- Floor of a fogging robot's upper body. Liquid may drip on it. Datum: robot axis and the plate's underside, front toward −y.
- Below: four 12 mm posts, tapped M6, at (±120, −120) and (±142, 135).
- Above: four uprights, tapped M6, at (±150, ±105), each pressing down with up to 300 N.
- A drip tray, a converter and a speaker need M4 threads at (±75, −50), (168, ±44) and (±22.5, −152). A 3 mm liner below needs four M3 threads at radius 200, 40° either side of front and rear.
- An M16 drain fitting passes at (−38, 182), and a cable trunk in a 30 mm grommet at (−156, 60).
- An M16 hose coupling, level and facing the rear, has its axis 31 mm up and its seat at y = 214. Users push hoses onto it.
- Surrounding cover: 220 mm inside radius. 300 a year.

Disinfectant will reach this plate, and scratched paint would let it rust, so it is 304 stainless, laser-cut and passivated.

The uprights don't stand over the posts; they are up to 34 mm away, so the plate bends between them. Counting a strip 60 mm wide, 300 N x 34 mm / 90 mm³ gives about 113 MPa in 3 mm sheet, which 304 takes without yielding.

The coupling sits on a tab bent up from the rim, 30 mm wide and 46 mm tall, with a 16.5 mm hole. Reliefs on both sides keep the bend from tearing into the disc. This saves a bracket and its screws, and the plate takes the hose's push directly.

M4 threads don't hold well in 3 mm, so six 5.4 mm holes take clinch nuts. These must be the hardened stainless kind made for stainless sheet; ordinary ones are too soft to bite into 304. The liner's light M3 screws go straight into tapped holes. At 219 mm radius the disc just fits the cover.

CAD program (build123d, mm):

```python
"""Sprayer plate."""

import math
from build123d import *

PLATE_R = 219
POST_X = 150
POST_Y = 105
CONVERTER_PITCH = 88
BRACKET_PITCH = 45
BRACKET_BOLT = 16
TRUNK = (-156, 60)
TRUNK_D = 30
TRAY_DRAIN = (-38, 182)
FLOOR_Z, PLATE_T = 275, 3
CORNER = 120
REAR_POST = (142, 135)
TAB_W = 20
FITTING_HOLE = 16.5
DRAIN_Y = 214
DRAIN_Z = 306
DRAIN_TAB_W = 30
BOOSTER_AT = (168, 0)
SPEAKER_Y = -168
CLEAR = {3: 3.4, 4: 4.5, 5: 5.5, 6: 6.6}
CLINCH_HOLE = 5.4
UP, DOWN = (Align.CENTER, Align.CENTER, Align.MIN), (Align.CENTER, Align.CENTER, Align.MAX)
SIDES = (1, -1)


def sin(angle):
    return math.sin(math.radians(angle))


def cos(angle):
    return math.cos(math.radians(angle))


def grid(width, length, centre=(0, 0)):
    """The four corners of a bolt pattern."""
    return [(centre[0] + i * width / 2, centre[1] + j * length / 2) for i in SIDES for j in SIDES]


def pair(pitch, y=0):
    return [(i * pitch / 2, y) for i in SIDES]


def ring(radius, angles, centre=(0, 0)):
    return [(centre[0] + radius * sin(a), centre[1] - radius * cos(a)) for a in angles]


def radial(angle, radius, z):
    """A place on the body's side, with its z pointing outward and its y up."""
    return Rot(0, 0, angle) * Pos(0, -radius, z) * Rot(90, 0, 0)


UPRIGHTS = grid(2 * POST_X, 2 * POST_Y)
SLOT_POSTS = pair(2 * CORNER, -CORNER) + pair(2 * REAR_POST[0], REAR_POST[1])
BOOSTER_BOLTS = [(BOOSTER_AT[0], BOOSTER_AT[1] + i * CONVERTER_PITCH / 2) for i in SIDES]
SPEAKER_BOLTS = pair(BRACKET_PITCH, SPEAKER_Y + BRACKET_BOLT)
LINER_BOLTS = ring(200, (40, 140, 220, 320))  # their tips lie beside the drip tray
TRAY_BOLTS = pair(150, -50)
PLATE_NUTS = TRAY_BOLTS + BOOSTER_BOLTS + SPEAKER_BOLTS


def bent(thickness, *middle):
    """The section of a strip along its middle line, bent with an inside radius of one thickness."""
    with BuildSketch() as strip:
        with BuildLine():
            FilletPolyline(*middle, radius=1.5 * thickness)
        trace(line_width=thickness)
    return strip.sketch


def holes(points, d, on=Plane.XY, depth=None):
    """Holes along the plane's normal: through all, or to a depth below the plane."""
    with Locations(*[on.location * Pos(*p) for p in points]):
        Cylinder(d / 2, depth or 2000, align=DOWN if depth else Align.CENTER, mode=Mode.SUBTRACT)


def disc(d, z0, z1, centre=(0, 0), mode=Mode.ADD):
    with Locations((*centre, z0)):
        Cylinder(d / 2, z1 - z0, align=UP, mode=mode)


def tab(angle, face, thickness, reach, hole_z, width=TAB_W, hole=CLINCH_HOLE, x=0):
    """A tab bent up or down from the rim of a round plate, between two reliefs, with a hole for a clinch nut or a fitting."""
    root, side, shift = face - 3 * thickness, Plane.YZ.rotated((0, 0, angle + 180)), Pos(x, 0, 0)
    with Locations(shift * Rot(0, 0, angle) * Pos(0, -root, 0)):
        Box(width + 4 * thickness, 60, 4 * thickness, align=(Align.CENTER, Align.MAX, Align.CENTER), mode=Mode.SUBTRACT)
    middle = face - thickness / 2
    extrude(shift * (side * bent(thickness, (root - 1, thickness / 2), (middle, thickness / 2), (middle, reach))), width / 2, both=True)
    holes([(0, 0)], hole, Plane(shift * radial(angle, face, hole_z)), thickness)


with BuildPart() as plate:
    disc(2 * PLATE_R, 0, PLATE_T)
    tab(180, DRAIN_Y, PLATE_T, DRAIN_Z - FLOOR_Z + DRAIN_TAB_W / 2, DRAIN_Z - FLOOR_Z, DRAIN_TAB_W, FITTING_HOLE)
    holes(SLOT_POSTS + UPRIGHTS, CLEAR[6])
    holes(LINER_BOLTS, 3)  # M3
    holes(PLATE_NUTS, CLINCH_HOLE)
    holes([TRUNK], TRUNK_D)
    holes([TRAY_DRAIN], FITTING_HOLE)

result = plate.part
```
